Inside an autosampler's tower base, a pulley turns in two ball bearings and is driven by a hexagonal rod pushed through it from the front. This part fills the bore ahead of the bearings.

- Bore 11.01 mm; the front bearing's face lies 9.5 mm inside the mouth.
- It keeps the bearings in. Friction on the rod can push them forward with about 10 N.
- It may touch the bearing's outer ring only; the inner ring is up to 8.6 mm across.
- The rod is 4 mm across flats, 4.62 mm over its corners. It turns at 463 rpm and must not be scratched.
- It guides the rod, whose tip is 3 mm across, into the pulley's 5.4 mm mouth, out of sight.
- An M3 screw from below, 4.5 mm from the mouth, can lock it.
- Yearly need: 400.

A steel rod may brush this bush while turning and is pushed through it blind, so I turn it from acetal, which doesn't mark the rod and needs no grease.

The outside is 10.96 mm, a sliding fit, and the length of 9.5 mm ends flush with the mouth. A recess of 9.2 mm, 0.8 mm deep, faces the bearing, so only the outer ring is touched.

The bore is 5.5 mm. It leaves 0.44 mm around the rod's corners, so in normal running they don't touch. Even pushed right to one side, the tip lies within 3 + 0.88 = 3.9 mm, well inside the pulley's mouth.

The locking screw presses into the acetal and holds the bush against the 10 N. Outside, recess and bore come from one chucking, so they run true to each other.

The part in FreeCAD (millimetres):

```python
"""Rod bush. Locked in the tower's base: it holds the bearings in and leads the control rod to the pulley."""

import FreeCAD as App
import Part
from FreeCAD import Vector

HEX = 4
BEAM_Y = (-6, 52)
Z_BELT_Y = 12
Z_BEARING = (7, 11, 3)
Z_BEARING_GAP = 11
DOWN = Vector(0, 0, -1)


def about(size, middle=0):
    return middle - size / 2, middle + size / 2


BEARING_Y = about(Z_BEARING_GAP + 2 * Z_BEARING[2], Z_BELT_Y)  # the outer faces of the pulley's bearings
ROD_BUSH_D = Z_BEARING[1] - 0.04

length = BEARING_Y[0] - BEAM_Y[0]
top = Vector(0, 0, length)

part = Part.makeCylinder(ROD_BUSH_D / 2, length)
part = part.makeChamfer(0.3, [e for e in part.Edges if isinstance(e.Curve, Part.Circle)])

bore = Part.makeCylinder((HEX + 1.5) / 2, length, top, DOWN)
seat = Part.makeCylinder(9.2 / 2, 0.8, top, DOWN)
part = part.cut(bore.fuse(seat))

result = part.removeSplitter()
Part.show(result)
```
